- Job: the left side of a hanging bail. It carries one end of a tilting frame for stone slabs, and the index plunger that locks it.
- Datum: the tilt axis; y towards the slab, z up.
- Tilt axis: a bush pressed into a 25 mm seat. It carries 2.8 kN from a 10 mm plate that stands 6 mm outside this part.
- Plunger: M24 x 1.5 at y -196, z 121; 330 N sideways.
- Hook plate: 12 mm thick, welded on at y -45, z 506 to 598.
- Cross tube: 30 x 30 mm, welded on at y -91, z 163. A 3 mm shelf on top of it is welded on too, from y -117 to -10.
- Air inlet clamp: 42 x 30 mm, two M6 bolts 26 mm apart about y -95, z 535.
- A stop screw meets the slab-side edge at y 6, z 115.
- Keep clear: the slab passes 36 mm from the axis at every angle. With the frame flat, a 70 mm square tube fills y -105 to -35, z 70 to 140.
- Wet, dusty shop; 60 a year.

Everything this part joins lies in one plane, so it is a single 10 mm plate of S355, laser-cut.

The foot has a radius of 24 mm, which leaves 12 mm to the slab. Above it the plate is cranked round the square tube: the neck starts 2 mm from the tube, and the throat's ceiling is 3 mm above it. The neck is 39 mm wide and is the weak section. The pull acts 16 mm outside the plate's middle plane, so 2.8 kN gives 45 N m on 650 mm³, or about 70 MPa. Tension and bending within the plane add about 20.

Higher up, a 60 mm band centred on y -45 meets the hook plate. An ear of 29 mm radius leaves 17 mm of steel round the plunger's thread, and a small lug takes the inlet clamp. The bush seat is reamed and the threads are tapped in one jig before welding, so that axis and plunger agree. Powder coating follows with the bail.

The part in build123d (millimetres):

```python
"""Left upright. Its ear carries the plunger; the tank, a 70 mm square tube, lies in the throat under the ear when the frame is flat.

The tilt axis is at the origin. x here is the brief's y, y is its z, and the outer face lies on z = 0.
PIVOT_Y, BAIL_Y and INLET_Y count from a line 80 mm from the tilt axis, on the side away from the slab.
"""

from build123d import *

Z = Vector(0, 0, 1)
M6 = (6, 1, 5)
M24F = (24, 1.5, 22.5)
TANK = (70, 4, 8)
PLATE = 10
PIVOT_Y = 80
INDEX = Vector(-196, 121)  # the plunger from the tilt axis, as (y, z)
BUSH_D = 25
BAIL_Y = 35
UPRIGHT_W = 60
UPRIGHT_TOP = 600
BAND_FRONT, BAND_BACK = BAIL_Y - PIVOT_Y - UPRIGHT_W / 2, BAIL_Y - PIVOT_Y + UPRIGHT_W / 2
FOOT_R, NECK_FRONT, NECK_BACK, NECK_LOW, NECK_HIGH, CRANK_TOP = 24, -33, 6, 65, 143, 230  # the uprights are cranked round the tank's way
EAR_R, EAR_ROOT, EAR_KNEE = 29, 240, -110
INLET_Y = -15
INLET_Z = 535
CLAMP = (42, 30, 16)
CLAMP_PITCH = 26


def bore(at, along, d, depth, **more):
    return dict(at=tuple(Vector(at)), along=tuple(along), d=d, depth=depth, **more)


def tapped(at, along, thread, length, depth=None):
    return bore(at, along, thread[2], depth or length + 2 * thread[1], tap=thread[0], pitch=thread[1], tap_depth=length)


def tapped_through(at, along, thread, wall):
    return tapped(at, along, thread, wall + 2 * thread[1], wall + 4 * thread[1])


def reamed(at, along, d, depth):
    return bore(at, along, d - 0.25, depth, ream=d)


BUSH_SEAT = [reamed((0, 0, PLATE), -Z, BUSH_D, PLATE + 3)]
LEFT_UPRIGHT_HOLES = BUSH_SEAT + [tapped_through((INDEX.X, INDEX.Y, PLATE), -Z, M24F, PLATE)] + [
    tapped_through((INLET_Y - PIVOT_Y + s * CLAMP_PITCH / 2, INLET_Z, PLATE), -Z, M6, PLATE) for s in (-1, 1)]
UP = (Align.CENTER, Align.CENTER, Align.MIN)
CUT = Mode.SUBTRACT
POINT = 0.3  # height of a 118 degree drill's point, in diameters


def profile(points):
    """A half section (r, z) to revolve about z."""
    with BuildSketch(Plane.XZ) as sketch:
        Polygon(*points, align=None)
    return sketch.sketch


def rod(at, along, d, length, mode=Mode.ADD):
    with Locations(Plane(at, z_dir=along)):
        Cylinder(d / 2, length, align=UP, mode=mode)


def drill(holes):
    for hole in holes:
        at, along, d = Vector(hole["at"]), Vector(hole["along"]), hole.get("ream", hole["d"])
        with Locations(Plane(at, z_dir=along)):
            add(Solid.revolve(profile([(0, 0), (d / 2, 0), (d / 2, hole["depth"]), (0, hole["depth"] + POINT * d)]).face(), 360, Axis.Z), mode=CUT)
        if "tap" in hole:
            rod(at, along, hole["tap"], hole["tap_depth"], CUT)
        if "countersink" in hole:
            with Locations(Plane(at, z_dir=along)):
                Cone(hole["countersink"] / 2, 0, hole["countersink"] / 2, align=UP, mode=CUT)


def near(sketch, *points):
    return [sketch.vertices().sort_by_distance(Vector(p))[0] for p in points]


UPRIGHT_BACK = [(NECK_BACK, NECK_LOW), (NECK_BACK, NECK_HIGH), (BAND_BACK, CRANK_TOP), (BAND_BACK, UPRIGHT_TOP), (BAND_FRONT, UPRIGHT_TOP)]
UPRIGHT_THROAT = [(NECK_FRONT, NECK_HIGH), (NECK_FRONT, NECK_LOW)]

tab, low, high = INLET_Y - PIVOT_Y - CLAMP[0] / 2 - 3, INLET_Z - CLAMP[1] / 2, INLET_Z + CLAMP[1] / 2
lug = [(BAND_FRONT, high), (tab, high), (tab, low), (BAND_FRONT, low)]
with BuildPart() as part:
    with BuildSketch() as sketch:
        with BuildLine():
            foot = CenterArc((0, 0), FOOT_R, 188, 187)
            ear = CenterArc(INDEX, EAR_R, 125, 178)
            Polyline(foot @ 1, *UPRIGHT_BACK, *lug, (BAND_FRONT, EAR_ROOT), ear @ 0)
            Polyline(ear @ 1, (EAR_KNEE, NECK_HIGH), *UPRIGHT_THROAT, foot @ 0)
        make_face()
        fillet(near(sketch, *lug, *UPRIGHT_BACK[-2:]), 5)
        fillet(near(sketch, UPRIGHT_THROAT[0], (EAR_KNEE, NECK_HIGH)), TANK[2])
        fillet(near(sketch, (BAND_FRONT, EAR_ROOT)), 30)
    extrude(amount=PLATE)
    drill(LEFT_UPRIGHT_HOLES)

result = part.part
```
